A robot's hand is fixed to its forearm by this part, of which 200 are needed a year. The hand's flat face is the datum: it is nylon, with four pilot holes for 2.9 mm thread-forming screws on a 30 mm circle, at 45° to the front, and a 7 mm cable hole 14.3 mm from the centre toward the front; the forearm is a 16 mm tube that ends 4 mm above that face and has a 3 mm cross hole, which runs from side to side, 14 mm above it. The hand holds 5 kg with its centre 65 mm beyond the face, in any direction, and the forearm's cover leaves about 40 mm across.

Held level, 5 kg at 65 mm tips the joint with 3.2 N·m. The screws stand 21 mm apart, so two of them pull with about 75 N each, which is modest for threads in nylon.

The part is a disc, 37.5 mm across and 4 mm thick, with a sleeve on it, 21 mm outside and 20 mm long. The tube goes into the sleeve's 16.1 mm bore and is bonded and cross-pinned. The hole through the disc is only 10 mm, so a ledge 3 mm wide stops the tube at the right height.

The screws go in beside the sleeve, whose slim wall leaves room for their heads. The cable hole is a tight fit: it misses the sleeve by 0.3 mm and the rim by just under 1 mm.

Disc and sleeve are round about one axis, so I turn them from 7075 bar. Screw, cable and pin holes follow in a jig.

The part in OpenSCAD (millimetres):

```openscad
// Wrist flange. z = 0 is the face that the hand is screwed to.

$fn = 96;
eps = 0.01;

SHANK = 3.2;
ARM_TUBE = 16;
ARM_SOCKET = 20;
ARM_PIN = 3;
WRIST_BOLTS = [4, 30, 45];  // count, circle, start
WRIST_FLANGE = 4;
WRIST_WIRE = 14.3;
WRIST_HOLE = 7;

flange_d = 37.5;
socket_d = 21;
centre_d = 10;
chamfer = 0.5;
top = WRIST_FLANGE + ARM_SOCKET;

module half_section() {
    flange_r = flange_d / 2;
    socket_r = socket_d / 2;
    tube_r = (ARM_TUBE + 0.1) / 2;

    polygon([
        [centre_d / 2, 0],
        [flange_r - chamfer, 0],
        [flange_r, chamfer],
        [flange_r, WRIST_FLANGE - chamfer],
        [flange_r - chamfer, WRIST_FLANGE],
        [socket_r, WRIST_FLANGE],
        [socket_r, top - chamfer],
        [socket_r - chamfer, top],
        [tube_r + chamfer, top],
        [tube_r, top - chamfer],
        [tube_r, WRIST_FLANGE],
        [centre_d / 2, WRIST_FLANGE]
    ]);
}

// A hole through the flange.
module bore(diameter) {
    translate([0, 0, -eps])
        cylinder(d = diameter, h = WRIST_FLANGE + 2 * eps);
}

module bolt_places(bolts) {
    for (k = [0 : bolts[0] - 1])
        rotate([0, 0, bolts[2] + 360 * k / bolts[0]])
            translate([bolts[1] / 2, 0, 0])
                children();
}

difference() {
    rotate_extrude() half_section();

    bolt_places(WRIST_BOLTS) bore(SHANK);

    translate([0, -WRIST_WIRE, 0]) bore(WRIST_HOLE);

    translate([0, 0, top - ARM_SOCKET / 2])
        rotate([0, 90, 0])
            cylinder(d = ARM_PIN, h = socket_d + 2, center = true);
}
```
